This plate ties together the two side frames of a small underwater vehicle and carries the equipment above them. Datum: x from the centreline to port, y aft, z up from the plate's top.

- Side frames: inner faces at x = ±135 mm, each 10 mm thick, with countersunk M5 clearance holes at y = -108, -43, 22 and 87, z = -6.
- Two hull supports stand on top, with M5 threads in their soles at x = ±33, y = -96 and -39.
- A thruster mount stands on top, with M5 threads at x = -28, y = -15.5 and 35.5.
- The ground is at z = -18; nothing may touch it.
- Load: 9 kg on the hull supports, set down at 3 g, or 265 N.
- Water must pass up and down as the vehicle rises and sinks.
- Fresh and sea water, knocks on rock and concrete.
- 60 a year.

The plate needs solid edges for the frame screws, a firm middle for the equipment, and openings elsewhere. I rout it from 15 mm HDPE sheet. It doesn't corrode, takes knocks, and weighs almost nothing in water. It leaves 3 mm to the ground.

The M5 edge holes are tapped 16.5 mm deep, over three diameters, because threads in HDPE are weak. They lie 6 mm under the top, which leaves 3.5 mm of plastic over the thread.

A spine 92 mm wide carries all six equipment screws, countersunk from below. Two windows of 65 x 68 mm let water through, and behind them the plate narrows to a short tail of the spine and two rails, which run on to the last frame screws.

The front bar, 47 mm wide, is the weakest. It takes about three quarters of the load: 100 N x 102 mm over 1,763 mm³ is 5.8 MPa, under the 25 MPa or so at which HDPE yields. Its upper front edge is rounded to 6 mm.

Sag sets the bar's width, not strength. From frame to spine it spans 89 mm, and with HDPE at about 1,000 MPa it sags 100 N x (89 mm)³ / (3 x 1,000 MPa x 13,219 mm⁴) = 1.8 mm at set-down, so the plate stays clear of the ground, 3 mm below. A bar 17 mm wide would be strong enough, but it would sag 4.3 mm and hit the ground.

The part in build123d (millimetres):

```python
"""Base plate."""

from collections import namedtuple
from math import acos, tan
from build123d import *

PITCH = {2: 0.4, 3: 0.5, 4: 0.7, 5: 0.8, 6: 1, 8: 1.25, 10: 1.5}  # ISO coarse threads
CLEAR = {2: 2.2, 3: 3.4, 4: 4.5, 5: 5.5, 6: 6.6}  # clearance holes
SUNK = 0.2  # countersunk heads lie this far under the face
X = Vector(1, 0, 0)
Z = Vector(0, 0, 1)
Bore = namedtuple("Bore", "at along d depth tap tap_depth sink ream flat pitch", defaults=(0, 0, 0, False, False, 0))


def R(radius):
    return -radius


def tapped(at, along, m, deep, spare=None):
    return Bore(Vector(at), along, round(m - PITCH[m], 1), deep + (spare or 3 * PITCH[m]), m, deep)


def countersunk(at, along, m, deep):
    return Bore(Vector(at), along, CLEAR[m], deep, sink=round(2.24 * m + 2 * SUNK, 2))


def both_sides(corners):
    return [*corners, *[(-c[0], *c[1:]) for c in reversed(corners)]]


FRAME_X = 135
SKID_SCREWS = [(87 - 65 * k, 12) for k in range(4)]  # y, height above the ground
LATERAL_Y = 10
BASE_TOP, BASE_T, BASE_FRONT, BASE_NOSE_R, RAIL_X, SPINE_X, CROSSBAR_Y = 18, 15, -117, 6, 111, 46, (-2, 28)
BASE_PLAN = both_sides([(FRAME_X, BASE_FRONT), (FRAME_X, 110), (RAIL_X + 3, 110, R(6)), (RAIL_X + 3, CROSSBAR_Y[1], R(22)),
                        (SPINE_X + 8, CROSSBAR_Y[1], R(8)), (SPINE_X - 4, 44, R(6))])  # the spine under the hull
BASE_WINDOW = [(SPINE_X, -70, R(8)), (RAIL_X, -70, R(12)), (RAIL_X, CROSSBAR_Y[0], R(8)), (SPINE_X, CROSSBAR_Y[0], R(8))]  # the wide bar in front keeps the plate from sagging to the ground
SADDLE_Y = (-96, -39)
SADDLE_BOLT = 33
CLAMP_X = -28
CLAMP_BOLT = 25.5
BASE_BOLTS = [(s * SADDLE_BOLT, y) for y in SADDLE_Y for s in (-1, 1)] + [(CLAMP_X, LATERAL_Y + s * CLAMP_BOLT) for s in (-1, 1)]
BASE_HOLES = [*[tapped((s * FRAME_X, y, z - BASE_TOP), -s * X, 5, 16.5, 1.3) for s in (-1, 1) for y, z in SKID_SCREWS],
              *[countersunk((x, y, -BASE_T), Z, 5, BASE_T + 1) for x, y in BASE_BOLTS]]


def outline(corners, across=1):
    """A closed sketch through the corners, with their chamfers and rounds."""
    points = [Vector(c[0] * across, c[1]) for c in corners]
    ends = []
    for k, (point, corner) in enumerate(zip(points, corners)):
        size = corner[2] if len(corner) > 2 else 0
        back, ahead = (points[k - 1] - point).normalized(), (points[(k + 1) % len(points)] - point).normalized()
        run = size if size >= 0 else -size / tan(acos(back.dot(ahead)) / 2)
        ends.append((point + back * run, point + ahead * run, size, back))
    with BuildSketch() as sketch:
        with BuildLine():
            for k, (start, end, size, back) in enumerate(ends):
                if (start - ends[k - 1][1]).length > 1e-6:
                    Line(ends[k - 1][1], start)
                if size > 0:
                    Line(start, end)
                elif size < 0:
                    TangentArc(start, end, tangent=-back)
        make_face()
    return sketch.sketch


def drill_shape(bore):
    mouth = bore.tap or bore.d
    corners = [(0, -0.5), (bore.sink or mouth, -0.5)]
    if bore.sink:
        corners += [(bore.sink, 0), (mouth, (bore.sink - mouth) / 2)]
    if bore.tap:
        corners += [(bore.tap, bore.tap_depth), (bore.d, bore.tap_depth)]
    with BuildPart() as hole:
        with BuildSketch(Plane.XZ):
            add(outline([*corners, (bore.d, bore.depth), (0, bore.depth + (0 if bore.flat else 0.3 * bore.d))], 0.5))
        revolve(axis=Axis.Z)
    return hole.part


def holes(bores):
    """Drills, taps and countersinks the part that is being built."""
    add([Plane(bore.at, z_dir=bore.along) * drill_shape(bore) for bore in bores], mode=Mode.SUBTRACT)


with BuildPart() as plate:
    with BuildSketch():
        add(outline(BASE_PLAN))
        add([outline(BASE_WINDOW, side) for side in (-1, 1)], mode=Mode.SUBTRACT)
    extrude(amount=-BASE_T)
    fillet(plate.edges().group_by(Axis.Y)[0].sort_by(Axis.Z)[-1], BASE_NOSE_R)
    holes(BASE_HOLES)

result = plate.part
```
